This block links a tripod to the swinging hopper of a ball launcher; 200 are wanted yearly.

Datum: tripod post axis at x = y = 0, and the block's underside.
- The steel post is 11.95 mm in diameter and 11.5 mm high, with a groove 6 mm up for an M4 by 25 thumb screw that enters from +x. The block turns on it by hand.
- The hopper's spindle stands at (29, -25). It runs in two bearings of 16 mm outside diameter and 5 mm width, with a 12 mm spacer between. The upper bearing's top face is at 26 mm.
- The spindle's end screw, with a 9 mm washer, must be reachable from below.
- A drive box sits at 12 mm height, reaching forward from y = -36. Two 2.9 mm screws enter it from below at (-16, -41) and (4, -41).
- A motor sweeps past 28 mm up.
- Bending moment at the spindle: 4 N m.

The crank drive depends on the distance between spindle and drive box, so one milled aluminium block carries both and turns on the post.

The plate is 12 mm thick, giving the post a full-length 12 mm bore. A 22 mm square boss rises to 26 mm round the bearings and stays 2 mm under the passing motor. Both bearings sit in one 15.99 mm bore, cut from above in one setting, so they line up. Their centres are 17 mm apart, so 4 N m puts 4,000 / 17 = 235 N on each. The wall round them is 3 mm.

The bore ends on a shoulder 4 mm thick, which supports the lower outer ring. A 14 mm hole through it lets a screwdriver reach the spindle's screw.

The thumb screw's hole is plain for its first 7 mm and threaded near the post. A shelf at the front carries the drive box.

The part in CadQuery (millimetres):

```python
"""Pan block."""

from math import radians, tan
import cadquery as cq

POST_D = 12
BLOCK_T, BLOCK_H, BOSS_W, BOSS_R = 12, 26, 22, 5
BLOCK_LEFT, BLOCK_FRONT, BLOCK_BACK, BLOCK_CHEEK = -22, -48, 10, 24
SWEEP_AT = (29, -25)
PAN_LOCK_SINK = 7  # the plain part of the pan lock's hole
BEARING_D = 16
BEARING_W = 5
BEARING_GAP = 12
BEARING_SEAT = BEARING_D - 0.01
BOX_X = (-45, 9)
BOX_Y = (-80, -36)
BOX_REAR_SCREWS = [(-16, -41), (4, -41)]
CLEAR = {1.6: 1.8, 2.2: 2.5, 2.5: 2.8, 2.9: 3.3, 3: 3.4, 4: 4.5, 5: 5.5}
LEAD_IN = 0.4


def drill(d, depth):
    """A drill with its point, which runs from the origin along -x."""
    tip = d / 2 / tan(radians(59))
    return (
        cq.Workplane("XY")
        .polyline([(0, 0), (0, d / 2), (-depth, d / 2), (-depth - tip, 0)])
        .close()
        .revolve(360, (0, 0, 0), (1, 0, 0))
    )


def block_outline():
    right, front, back = SWEEP_AT[0] + BOSS_W / 2, SWEEP_AT[1] - BOSS_W / 2, SWEEP_AT[1] + BOSS_W / 2
    corners = [(BLOCK_LEFT, BLOCK_FRONT), (BOX_X[1], BLOCK_FRONT), (BOX_X[1] + front - BLOCK_FRONT, front), (right, front), (right, back), (BLOCK_CHEEK, back),
               (BLOCK_CHEEK, BLOCK_BACK), (-BLOCK_BACK, BLOCK_BACK), (-BLOCK_BACK, back), (BLOCK_LEFT, BOX_Y[1])]
    return cq.Workplane("XY").polyline(corners).close()


boss = (
    cq.Workplane("XY", origin=(*SWEEP_AT, 0))
    .rect(BOSS_W, BOSS_W)
    .extrude(BLOCK_H)
    .edges("|Z")
    .fillet(BOSS_R)
)

block = block_outline().extrude(BLOCK_T).edges("|Z").fillet(BOSS_R).union(boss)

block = (
    block.copyWorkplane(cq.Workplane("XY", origin=(*SWEEP_AT, BLOCK_H)))
    .cboreHole(BEARING_D - 2, BEARING_SEAT, 2 * BEARING_W + BEARING_GAP)
    .copyWorkplane(cq.Workplane("XY", origin=(0, 0, BLOCK_T)))
    .hole(POST_D)
)

# chamfers at the mouths of the bearing seat and the post's bore
block = block.edges(cq.selectors.NearestToPointSelector((*SWEEP_AT, BLOCK_H))).chamfer(LEAD_IN)
block = block.edges(cq.selectors.NearestToPointSelector((0, 0, 0))).chamfer(LEAD_IN)

block = (
    block.copyWorkplane(cq.Workplane("XY", origin=(0, 0, BLOCK_T)))
    .pushPoints(BOX_REAR_SCREWS)
    .hole(CLEAR[2.9])
)

# M4, for the pan lock
pan_lock = cq.Workplane("YZ", origin=(BLOCK_CHEEK, 0, BLOCK_T / 2)).circle(4 / 2).extrude(-BLOCK_CHEEK)
block = block.cut(pan_lock)
block = block.cut(drill(CLEAR[4], PAN_LOCK_SINK).translate((BLOCK_CHEEK, 0, BLOCK_T / 2)))

result = block
```
